Between the sides of a prosthetic knee, 43.2 mm apart, rocks a lever on a 10 mm axle that turns with it; from that axle, with x rearward and z up, a second 10 mm axle that it also holds lies at (−16.5, 14), and two needle bearings, 13 mm across and 10 mm long, at (14, 12) carry a link 15 mm wide with 0.5 mm thrust flanges on both sides. This link folds 76° forward into the lever, and on its way must press an elastomer plug, 6.8 mm thick and 13.5 mm long, whose preload a fitter can set from the front. The three axes carry 15, 7 and 8 kN in the order given, on 1,500 knees a year that have to be light and stand sweat.

The lever is a rounded triangle 42 mm wide, with a 16.2 mm slot for the folding link. The load runs in two cheeks, each 12.9 mm thick. The front axle's 7.2 kN acts 18.6 mm from the main axle, or 134 N m. Even the 17.8 mm of metal above that axle takes it alone at 98 MPa, well within 7075-T6. Nickel plating resists sweat.

- Walls are 3.8 mm round the front axle and 4.3 mm round the bearings.
- Shallow 14 mm recesses at the main axle hold thrust rings against the knee's sides.
- The plug's hole enters from the underside at 39° from upright and opens into the slot. It is tapped M8 × 0.75 for a setting screw. It passes between the two axles, with about 1.5 and 2.0 mm of metal left.

The part is milled from billet. The three cross bores are cut in one set-up, so they stay parallel; the slanted hole needs an angle plate.

The part in CadQuery (millimetres):

```python
"""Balance unit."""

import math
import cadquery as cq

C = (-24, 110.5)  # the front axle
D = (6.5, 108.5)  # the bearings of the back link, which folds into the slot
E = (-7.5, 96.5)  # the main axle, about which the part is built
MAIN_D, MAIN_CUP = 10, 14  # the axles at C and E, and the thrust rings' recesses at E
LINK_CUP = 13
PRESS = 0.03  # the cups' seats are reamed this much under size (IT6); an axle's land is ground this much over, and its raceways (h5) pass the hole freely
LEAD_IN, HEAD_PLAY = 0.3, 0.2
WASHER_T = 0.5
END_PLAY = 0.1
RING_L = 1.2
HALF = 21  # half the width of the balance unit
BACK_HALF = 7.5
FORK = BACK_HALF + WASHER_T + END_PLAY  # half the slots that the back link runs in
NOSE_R, LOBE_R, BELLY_R = 8.8, 10.8, 8.3
BALANCE_SLOT = ((-27, 16.7), (-13.5, 16.7), (6.5, 4.5), (6.5, -3), (0.5, -9))  # floor of the slot that the back link folds into
BALANCE_SLOT_R = 6
PROMOTER_AT, PROMOTER_ANGLE = (-13.8, 0.5), 39  # where its screw enters the underside, and its lean from upright
PROMOTER_HEAD_D, PROMOTER_HEAD_H, PROMOTER_PROUD, PROMOTER_TURNS = 10, 2.5, 0.5, 2
PROMOTER_THREAD = 8
PROMOTER_PITCH = 0.75
PROMOTER_TAP_DEPTH = 10.3
PROMOTER_ROOM_D, PROMOTER_ROOM_DEPTH = 8.6, 16  # beyond the thread, where the plug may bulge
PROMOTER_RECESS = PROMOTER_HEAD_H - PROMOTER_PROUD + PROMOTER_TURNS * PROMOTER_PITCH


def rel(point, origin):
    return (point[0] - origin[0], point[1] - origin[1])


def tangent(p, r, q, s, side):
    """The ends of the line that touches two circles on one side."""
    a = math.atan2(q[1] - p[1], q[0] - p[0]) + side * math.acos((r - s) / math.dist(p, q))
    return (p[0] + r * math.cos(a), p[1] + r * math.sin(a)), (q[0] + s * math.cos(a), q[1] + s * math.sin(a))


def belt(*eyes):
    """The outline of a belt round circles (centre, radius), listed anticlockwise."""
    runs = [tangent(*a, *b, -1) for a, b in zip(eyes, eyes[1:] + eyes[:1])]
    outline = cq.Workplane("XZ").moveTo(*runs[0][0])
    for (_, end), (onward, _) in zip(runs, runs[1:] + runs[:1]):
        outline = outline.lineTo(*end).tangentArcPoint(onward, relative=False)
    return outline.close()


def turned(points):
    """A solid of revolution about y, from (diameter, y) points."""
    return cq.Workplane("XY").polyline([(d / 2, y) for d, y in points]).close().revolve(360, (0, 0, 0), (0, 1, 0))


def seat(d, half, pivot=(0, 0)):
    """A reamed hole along y, with a lead-in at both ends."""
    big = d + 2 * LEAD_IN
    hole = turned([(0, -half), (big, -half), (d, LEAD_IN - half), (d, half - LEAD_IN), (big, half), (0, half)])
    return hole.translate((pivot[0], 0, pivot[1]))


balance_slot = (
    cq.Workplane("XZ")
    .polyline([*BALANCE_SLOT, (30, BALANCE_SLOT[-1][1]), (30, 30), (BALANCE_SLOT[0][0], 30)])
    .close()
    .extrude(FORK, both=True)
    .edges("|Y")
    .edges(cq.selectors.BoxSelector((6, -1, -4), (7, 1, 5)))
    .fillet(BALANCE_SLOT_R)
)

# for the thrust rings
cup = MAIN_CUP - PRESS
ring_recess = turned([(0, HALF), (cup + 2 * LEAD_IN, HALF), (cup, HALF - LEAD_IN), (cup, HALF - RING_L), (0, HALF - RING_L)])

# the promoter's hole, upwards from the underside
lean = math.radians(PROMOTER_ANGLE)
promoter_place = cq.Workplane(
    cq.Plane(origin=(PROMOTER_AT[0], 0, PROMOTER_AT[1]), xDir=(0, 1, 0), normal=(math.sin(lean), 0, math.cos(lean)))
)
promoter_hole = (
    promoter_place.workplane(offset=-1)
    .circle((PROMOTER_HEAD_D + HEAD_PLAY) / 2)
    .extrude(PROMOTER_RECESS + 1)
    .union(promoter_place.circle(PROMOTER_THREAD / 2).extrude(PROMOTER_TAP_DEPTH))
    .union(
        promoter_place.workplane(offset=PROMOTER_TAP_DEPTH)
        .circle(PROMOTER_ROOM_D / 2)
        .extrude(PROMOTER_ROOM_DEPTH - PROMOTER_TAP_DEPTH)
    )
)

result = (
    belt((rel(C, E), NOSE_R), ((0, 0), BELLY_R), (rel(D, E), LOBE_R))
    .extrude(HALF, both=True)
    .faces("<Y or >Y")
    .edges()
    .chamfer(LEAD_IN)
    .cut(balance_slot)
    .cut(seat(MAIN_D, HALF - RING_L))
    .cut(seat(MAIN_D, HALF, rel(C, E)))
    .cut(seat(LINK_CUP - PRESS, HALF, rel(D, E)))
    .cut(ring_recess)
    .cut(ring_recess.mirror("XZ"))
    .cut(promoter_hole)
)
```
